A column travels 23.5 mm either way behind a slot in a chamber's rear wall. Cover the slot on one side of the column; a second piece covers the other side. That makes 1,200 a year.

Take the column's centre line and mid-height as datum, and the front edges of its two end plates as the mounting plane.
- End plates: 8 thick, centred 99 above and below, reaching 45 sideways. Each has an M3 thread 31 from the centre line.
- Wall: its rear face is 3 in front of the mounting plane. The slot reaches 58 either side of the middle of travel, and must be covered from 96 below to 97 above.
- A drive arm moves up and down beside the column, its outer face 21.5 from the centre line.
- Lift plates pass 10.5 in front of the mounting plane.

It is wiped with ethanol and sees UV.

Only 3 mm lie between mounting plane and wall, and screw heads must fit there too. So the shutter is 1 mm DC01, laser-cut, folded and powder-coated, and its screws are M3 with a thin flat head of 1 mm at most. That leaves 1 mm free on bare metal. Powder takes some of it: at about 0.08 mm a coat, both faces of the shutter and the wall, which is coated too, make 0.24 mm and leave 0.76 mm. A button head of 1.65 mm would leave only 0.11 mm. A folded sheet wall is not flat to that, so such a head could scrape it as the column travels. The model has only the screws' clearance holes.

Its inner edge is 23 from the centre line, 1.5 outside the drive arm. The outer edge is at 88: with the column at its far end, that still reaches 64.5, past the slot's edge at 58. The height of 206 overlaps the slot by 6 above and 7 below.

A sheet this thin, held only at its ends, would flap along the free inner edge. That edge is folded forward into a 7 mm lip, which passes through the slot and stays 3.5 clear of the lift plates.

The holes are symmetrical about mid-height, so the same piece turned over fits the other side.

The part in CadQuery (millimetres):

```python
"""Shutter. Travels with the column and covers the wall's slot on one side, from the drive arm outward."""

import math

import cadquery as cq

CLEAR3 = 3.4  # for M3 screws with thin flat heads, 1 high at most
SKIN = 1
COLUMN_L = 190
SHUTTER_X = 88
SHUTTER_GAP = 23
BOX_T = 8

SHUTTER_SEATS = [(31, z) for z in (-(COLUMN_L + BOX_T) / 2, (COLUMN_L + BOX_T) / 2)]

t, b, z = SKIN, 2 * SKIN, COLUMN_L / 2
reach = 7
c = math.sqrt(0.5)

sheet = cq.Workplane("XY", origin=(SHUTTER_GAP + b, -t, -z - BOX_T)).box(
    SHUTTER_X - SHUTTER_GAP - b, t, 2 * (z + BOX_T), centered=False
)

# A leg bent toward -y, inside radius t
flange = (
    cq.Workplane("XY", origin=(SHUTTER_GAP, 0, -z + 1))
    .moveTo(b, 0)
    .threePointArc((b - b * c, -b + b * c), (0, -b))
    .lineTo(0, -reach)
    .lineTo(t, -reach)
    .lineTo(t, -b)
    .threePointArc((b - t * c, -b + t * c), (b, -t))
    .close()
    .extrude(2 * (z - 1))
)

shutter = (
    sheet.union(flange)
    .copyWorkplane(cq.Workplane("XZ", origin=(0, -t, 0)))
    .pushPoints(SHUTTER_SEATS)
    .hole(CLEAR3)
)

result = shutter
```
